Inside a vacuum interrupter, the joint between metal end cap and ceramic tube is a weak spot in the electric field. This part screens it. It is brazed to the cap's inner floor, which is our datum.

The floor is flat out to 90 diameter. The ceramic, bored 96, starts 12.5 above the floor, and the joint to be screened lies at that height. In the middle stands a bellows or a getter ring, 52 across. Another shield, 90 across, begins 53.7 above the floor. At the bellows end a moving shield, 65 across, comes as near to the floor as 16. The part must stay clear of them all. It sees a brazing furnace, then vacuum of 0.0001 Pa for life, and no mechanical load. Sharp edges are not allowed towards the ceramic or the other shield. Quantity: 3,000 a year.

A cup open towards the middle of the tube does this with one piece. It is 86 across, which leaves 5 to the ceramic, and 24 high, so it reaches 11.5 past the joint and stays about 30 short of the next shield. The floor has a 54 hole, 1 clear of the bellows all round.

The free rim is where the field would concentrate. It is rolled inward through 250° to an outer radius of 2.2, so the cut edge ends up hidden inside the cup, and it stays 6 clear of the moving shield. The corner at the floor has an inner radius of 4.

Stainless 304, 0.91 thick, stands the furnace and gives off little gas. At 3,000 a year a press tool pays. The blank is about 130 across, a draw ratio of 1.5, so one draw is enough; piercing and curling follow.

CAD program (CadQuery, mm):

```python
"""End shield. Screens the brazed joint from the field; its rim is rolled inward"""

import math

import cadquery as cq

SCREEN_WALL = 0.91
BELLOWS = (52, 38)
SCREEN_CURL = 2.2
CURL_TURN = 250
END_SHIELD = (86, 24, 4)


def polar(centre, radius, angle):
    """The point (r, z) at an angle on a circle about the centre."""
    a = math.radians(angle)
    return centre[0] + radius * math.cos(a), centre[1] + radius * math.sin(a)


outside, high, radius = END_SHIELD
hole = BELLOWS[0] + 2
bend = (outside / 2 - SCREEN_WALL - radius, SCREEN_WALL + radius)
curl = (outside / 2 - SCREEN_CURL, high - SCREEN_CURL)
curl_inside = SCREEN_CURL - SCREEN_WALL

# Half section of a drawn cup that stands on its pierced floor, with a rolled rim
result = (
    cq.Workplane("XZ")
    .moveTo(hole / 2, 0)
    .lineTo(bend[0], 0)
    .threePointArc(polar(bend, radius + SCREEN_WALL, -45), (outside / 2, bend[1]))
    .lineTo(outside / 2, curl[1])
    .threePointArc(polar(curl, SCREEN_CURL, CURL_TURN / 2), polar(curl, SCREEN_CURL, CURL_TURN))
    .lineTo(*polar(curl, curl_inside, CURL_TURN))
    .threePointArc(polar(curl, curl_inside, CURL_TURN / 2), (outside / 2 - SCREEN_WALL, curl[1]))
    .lineTo(outside / 2 - SCREEN_WALL, bend[1])
    .threePointArc(polar(bend, radius, -45), (bend[0], SCREEN_WALL))
    .lineTo(hole / 2, SCREEN_WALL)
    .close()
    .revolve(360, (0, 0, 0), (0, 1, 0))
)
```
